A replaceable oil mist cartridge has the same cap at both ends. Each cap holds the potting resin and the ends of the filter layers.

Measure from the cap's inner floor and the cartridge's axis. Two support tubes, 1 mm thick and 159 and 221 outside, stand on the floor and bring a clamp load of 1.9 kN. Filter media lies between them and felt of 227 outside goes round them. Both stop 1.5 above the floor. Resin is poured 8 deep and must not run out. A flat gasket, 184 to 200 across, is glued to the outer face.

The lower cap slides over a standpipe of 88.9, and must find it from 10 to one side. Through the upper cap, 0.15 m3/s passes when the filter is bypassed. People lift the cartridge by the opening's edge. Gas rises outside the cap, in a shell of 336 bore. Expect damp, oily air at 5 to 80 C. Two per cartridge, one cartridge per separator: 1,200 a year.

The cap has to be a trough for resin and a guide for the standpipe at once. Both come from one draw in 1 mm DC01, a drawing steel, zinc plated against the damp gas.

The trough is 230 outside, which leaves 0.5 round the felt. Its inner corner radius is 3, generous enough for the draw, and the floor is still flat out to 222, so the 221 tube stands on flat metal. The rim is 15 high and stands 6 above the resin.

In the middle a 45 degree hub rises into the cartridge. Its slope starts at 109.7, so it catches the standpipe from (109.7 - 88.9) / 2 = 10 aside and leads it to a 92 hole. Bypassed gas passes that hole at about 23 m/s.

The hub's top is trimmed on a lathe at 10.6 from the outer face. That is 1.6 above the resin, so the hub dams it, and the trimmed edge is blunt for fingers.

The model, in CadQuery:

```python
"""End cap. A drawn trough for the resin, round a conical hub whose top is trimmed away.

z = 0 is the outer face; the inner floor lies at z = 1.
"""

from math import radians, tan
import cadquery as cq

CARTRIDGE_D = 230
CAP_T, CAP_H, CAP_R = 1, 15, 3
FUNNEL_D, FUNNEL_H, FUNNEL_ANGLE, CAP_HOLE = 112, 13, 45, 92  # a conical hub leads the cartridge onto the standpipe
LIP_D, LIP_H = 95, 10.6  # blunts the hole's edge, where fingers lift the cartridge
FUNNEL_SLOPE, FUNNEL_MITRE = tan(radians(FUNNEL_ANGLE)), CAP_T * tan(radians(FUNNEL_ANGLE / 2))
trimmed = True

rim, foot, top = CARTRIDGE_D / 2, FUNNEL_D / 2, FUNNEL_D / 2 - FUNNEL_H / FUNNEL_SLOPE
corner, root, crown = (rim - CAP_T, CAP_T), (foot + FUNNEL_MITRE, CAP_T), (top + FUNNEL_MITRE, FUNNEL_H + CAP_T)

section = cq.Sketch().polygon([
    (rim, 0), (rim, CAP_H), (rim - CAP_T, CAP_H), corner, root, crown,
    (0, FUNNEL_H + CAP_T), (0, FUNNEL_H), (top, FUNNEL_H), (foot, 0), (rim, 0),
])
for bends, radius in ([corner, root, (top, FUNNEL_H)], CAP_R), ([(rim, 0), (foot, 0), crown], CAP_R + CAP_T):
    a, b, c = [cq.selectors.NearestToPointSelector((x, z, 0)) for x, z in bends]
    section = section.reset().vertices(a + b + c).fillet(radius)
section = section.reset()

part = cq.Workplane("XZ").placeSketch(section).revolve(360, (0, 0, 0), (0, 1, 0))
if trimmed:
    part = (
        part.copyWorkplane(cq.Workplane("XY", origin=(0, 0, CAP_H)))
        .pushPoints([(0, 0)])
        .cboreHole(CAP_HOLE, LIP_D, CAP_H - LIP_H)
    )

result = part
```
